- Top link of a toy scissor mechanism. It carries one jaw of a fish that bites as the scissor narrows.
- Datum: its middle pivot, with the link's length as x.
- Three wooden pegs are fixed in this link, each with a 4 mm end: at x = −21.5, 0 and +21.5 mm. The first two are pivots for other links, and their ends are 3 mm long. The third locates the jaw.
- The jaw, a thin flat piece, is attached to the back face around the third peg and needs a broad seat.
- A parallel link in the same layer, 14.5 mm wide, comes within 17.4 mm, centreline to centreline.
- Worst load: 0.9 N m of bending in the link's plane at the middle pivot, when a child forces the shut jaws.
- Front face on show; indoors.
- 20,000 a year.

A bar with three pegs fixed in it and all its load in plane suits laser-cut 3 mm plywood, which also matches the pegs' 3 mm ends.

All three holes are 3.92 mm, so the 4 mm pegs press in and stay put. The turning happens in the links that run on them.

I make the bar 14.5 mm wide. With the neighbour 17.4 mm away that leaves 2.9 mm between edges at the closest point. The width also gives the jaw a good seat, as do the 9.5 mm of bar beyond the last peg. The total length is 62 mm, with 3 mm corner radii.

The weakest section is at the middle hole. It has 3 × (14.5³ − 3.92³) / (6 × 14.5) = 103 mm³, so 0.9 N m gives about 9 MPa.

Both ends are alike, so a child can fit it either way round.

CAD program (CadQuery, mm):

```python
"""Front link."""

import cadquery as cq

PLY = 3  # birch; set to the measured thickness of each lot
GRIP = 0.08  # interference of each peg in its tight hole, which needs no glue
PEG_D = 4
PEG_TIGHT = PEG_D - GRIP
LINK_PITCH, LINK_W, LINK_END, LINK_R = 21.5, 14.5, 9.5, 3

end = LINK_PITCH + LINK_END

result = (
    cq.Workplane("XY")
    .box(2 * end, LINK_W, PLY, centered=(True, True, False))
    .edges("|Z")
    .fillet(LINK_R)
    .faces(">Z")
    .workplane(origin=(0, 0, PLY))
    .pushPoints([(-LINK_PITCH, 0), (0, 0), (LINK_PITCH, 0)])
    .hole(PEG_TIGHT)
)
```
